Heights are from the unit's mounting face, on the output axis.
- Job: turn two opposed racks' strokes into half a turn of a tool flange.
- Racks: module 1, 20°, pitch lines 11 mm either side of the axis, centred at 22 mm height. Their tips are 8 mm wide. Each pushes with up to 251 N. While the load is braked, one mesh carries about 473 N.
- Lower ball bearing: bore 17 mm, from 4.8 to 11.8 mm. It must take 800 N of upward pull from the shaft. A shim under its inner ring, 0.3 mm thick as drawn, is picked to take up the end play.
- Flange hub: socket of 18 mm, from 30 mm up to its floor at 38 mm. The joint may have no play.
- A cover seals on the shaft at 1.7 mm height.
- Assembly: slides down by hand through a 25 mm bearing bore, into racks already in place.
- Hoses pass through the axis: 8 mm clear at least.
- 1,500 a year.

An 11 mm pitch radius at module 1 means 22 teeth. The tips are then 24 mm across and pass the 25 mm bearing bore. The teeth are 12 mm long, more than the racks' 8 mm tips, and their lower ends are chamfered by 1 mm to find the racks on the way in.

Hobbing needs free run-out at both ends. The root circle is 19.5 mm, so I keep the neck below at 19.4 mm and the stub above at 17.97 mm. In braking a tooth sees about 473/(8 × 1 × 0.33) = 179 MPa. I use 16MnCr5, with the teeth, journal and seal track case hardened and the fits ground.

The 16.99 mm journal slides into the bearing by hand. A circlip groove under the bearing takes the pull. The stub is bonded into the flange, and a 3 mm hole across it takes two locking pins. A 10 mm bore leaves 3.1 mm of wall at the circlip groove.

The part in build123d (millimetres):

```python
"""Pinion."""

import math
from build123d import *

LEAD_IN = 0.5
MODULE, TEETH, PRESSURE_ANGLE, BACKLASH = 1, 22, 20, 0.05  # backlash: off the pinion and off each rack
PITCH_R = MODULE * TEETH / 2
TIP_R, ROOT_R = PITCH_R + MODULE, PITCH_R - 1.25 * MODULE
PITCH = math.pi * MODULE
TEETH_Z, TOOTH_LEAD = (16, 28), 1
TOP_BEARING_Z = 32.9
LOW_BEARING_D = 17
LOW_BEARING_Z = 4.8
BEARING_W = 7
FLANGE_Z, SHOULDER_Z = TOP_BEARING_Z + BEARING_W, LOW_BEARING_Z + BEARING_W
SHIM_T = 0.3
CLIP_T, CLIP_GROOVE_D, CLIP_GROOVE_W = 1, 16.2, 1.1  # DIN 471 17 x 1
CLIP_Z = LOW_BEARING_Z - SHIM_T - CLIP_T
BOND_PLAY = 0.03
JOURNAL_PLAY = 0.01
LEAD_ANGLE = 30
CENTRE_BORE_D = 10
HUB_L = 9.9
STUB_D, STUB_L, STUB_NECK_D = 18, 8, 17.2
STUB_Z = FLANGE_Z - HUB_L
PIN_D = 3
PIN_PRESS = 0.01
PIN_Z = STUB_Z + STUB_L / 2
PINION_FOOT_Z, PINION_FOOT_LEAD = 0.3, 0.4
PINION_NECK_D, GRIND_RELIEF_W = 19.4, 0.9  # on its way in, the neck rolls both racks square


def taper_length(large_d, small_d, angle):
    return (large_d - small_d) / 2 / math.tan(math.radians(angle))


def polar(radius, angle):
    return radius * math.cos(math.radians(angle)), radius * math.sin(math.radians(angle))


def half_section(outline):
    """The half section of a round piece, from corners (diameter, z)."""
    with BuildSketch(Plane.XZ) as section:
        Polygon(*[(d / 2, z) for d, z in outline], align=None)
    return section.sketch


def groove(d, root_d, z, width):
    """The half section of a groove that starts at z."""
    return half_section([(root_d, z), (d, z), (d, z + width), (root_d, z + width)])


def bore_tool(steps, chamfer=0.0, point=0, lead=45):
    """A stepped hole down from z = 0: steps (diameter, depth), a mouth chamfered at the angle lead, and a drill's point of that angle."""
    outline, z = [(0, 0)], 0
    for d, depth in steps:
        outline += [(d + 2 * chamfer, 0), (d, -taper_length(d + 2 * chamfer, d, lead))] if chamfer and z == 0 else [(d, -z)]
        outline.append((d, -depth))
        z = depth
    outline.append((0, -z - (steps[-1][0] / 2 / math.tan(math.radians(point / 2)) if point else 0)))
    with BuildPart() as tool:
        revolve(half_section(outline), Axis.Z)
    return tool.part


def pinion_section():
    """Involute teeth, the first on +X."""
    alpha = math.radians(PRESSURE_ANGLE)
    base_r = PITCH_R * math.cos(alpha)

    def half_angle(r):
        at = math.acos(min(base_r / r, 1))
        return math.degrees((PITCH / 2 - BACKLASH) / (2 * PITCH_R) + math.tan(alpha) - alpha - math.tan(at) + at)

    radii = [base_r + (TIP_R - base_r) * k / 4 for k in range(5)]
    step, foot = 360 / TEETH, half_angle(base_r) + 0.6
    with BuildSketch() as section:
        with BuildLine():
            for a in (k * step for k in range(TEETH)):
                for way in (-1, 1):
                    Line(polar(ROOT_R, a + way * foot), polar(base_r, a + way * half_angle(base_r)))
                    Spline(*[polar(r, a + way * half_angle(r)) for r in radii])
                RadiusArc(polar(TIP_R, a - half_angle(TIP_R)), polar(TIP_R, a + half_angle(TIP_R)), -TIP_R)
                RadiusArc(polar(ROOT_R, a + foot), polar(ROOT_R, a + step - foot), -ROOT_R)
        make_face()
    return section.sketch


def pinion_foot(stock=0.0):
    """From the foot up the journal to the teeth; stock is left on the journal's diameter."""
    journal, neck_z = LOW_BEARING_D - JOURNAL_PLAY + stock, SHOULDER_Z + GRIND_RELIEF_W
    end = journal - 2 * PINION_FOOT_LEAD
    return [(end, PINION_FOOT_Z), (journal, PINION_FOOT_Z + taper_length(journal, end, LEAD_ANGLE)), (journal, neck_z), (PINION_NECK_D - 2 * LEAD_IN, neck_z),
            (PINION_NECK_D, neck_z + taper_length(2 * LEAD_IN, 0, LEAD_ANGLE)), (PINION_NECK_D, TEETH_Z[0])]


def pinion_stub(stock=0.0):
    """From the teeth up to the stub's end; stock is left on its diameter."""
    stub, top = STUB_D - BOND_PLAY + stock, STUB_Z + STUB_L
    return [(stub, TEETH_Z[1]), (stub, top - LEAD_IN), (stub - 2 * LEAD_IN, top)]


def tooth_lead():
    """The chamfer with which the teeth slide into mesh."""
    return [(2 * (TIP_R - TOOTH_LEAD), TEETH_Z[0]), (2 * TIP_R, TEETH_Z[0] + TOOTH_LEAD)]


top = STUB_Z + STUB_L
shaft = half_section([(0, PINION_FOOT_Z), *pinion_foot(), (PINION_NECK_D, TEETH_Z[1]), *pinion_stub(), (0, top)])
grooves = [groove(PINION_NECK_D, CLIP_GROOVE_D, CLIP_Z, CLIP_GROOVE_W), groove(PINION_NECK_D, CLIP_GROOVE_D, SHOULDER_Z, GRIND_RELIEF_W),
           groove(PINION_NECK_D, STUB_NECK_D, TEETH_Z[1], STUB_Z - TEETH_Z[1])]
lead = half_section([tooth_lead()[0], (2 * (TIP_R + TOOTH_LEAD), TEETH_Z[0]), (2 * (TIP_R + TOOTH_LEAD), TEETH_Z[0] + 2 * TOOTH_LEAD)])
teeth, centre = Pos(0, 0, TEETH_Z[0]) * pinion_section(), bore_tool([(CENTRE_BORE_D, top)], LEAD_IN)
with BuildPart() as pinion:
    revolve(shaft, Axis.Z)
    extrude(teeth, amount=TEETH_Z[1] - TEETH_Z[0], dir=(0, 0, 1))
    for section in (lead, *grooves):
        revolve(section, Axis.Z, mode=Mode.SUBTRACT)
    with Locations(Plane.YX.offset(-PINION_FOOT_Z)):
        add(centre, mode=Mode.SUBTRACT)
    with BuildSketch(Plane.YZ), Locations((0, PIN_Z)):
        Circle((PIN_D - PIN_PRESS) / 2)
    extrude(amount=STUB_D, both=True, mode=Mode.SUBTRACT)

result = pinion.part
```
